- Foot of the post on which a rescue robot's folded arm rests while it travels.
- Below: a flat steel lid with four M6 threads at 60 x 60 mm about the post's axis.
- Above: a square steel tube, 40 x 40 x 3 mm, standing upright in the middle. The arm touches down 582 mm above the lid.
- Load on rough ground: 1.5 kN down, and 150 N sideways at the top.
- The post must come off with a socket key from above.
- Wet and dusty; painted after assembly of post and foot.
- 40 a year.

The sideways push decides this plate: 150 N x 582 mm = 87 N m. The two screws on one side hold that with 87 / 0.06 = 1.45 kN between them.

I take a flat square of 80 mm, laser-cut from 5 mm S235, with the tube welded in its middle. The screws lie 10 mm outside the tube's face, so the plate bends there with 14.5 N m. Over 80 x 5 mm that is 44 MPa, which is low for mild steel.

Four holes of 6.6 mm take the M6 screws. Their heads, 10 mm across, clear the tube's rounded corners by about 11 mm, which leaves room for the weld and for the key. The corners are rounded to 6 mm. There is also a 12 mm hole in the middle.

The plate needs no machining, since the lid is flat and the holes have play.

CAD program (CadQuery, mm):

```python
"""Rest foot."""

import cadquery as cq

CLEAR = {3: 3.4, 4: 4.5, 5: 5.5, 6: 6.6, 8: 9, 10: 11}
FOOT_T = 5

result = (
    cq.Workplane("XY")
    .rect(80, 80)
    .extrude(FOOT_T)
    .edges("|Z")
    .fillet(6)
    .cut(cq.Workplane("XY").rarray(60, 60, 2, 2).circle(CLEAR[6] / 2).extrude(FOOT_T))
    .cut(cq.Workplane("XY").circle(12 / 2).extrude(FOOT_T))
)
```
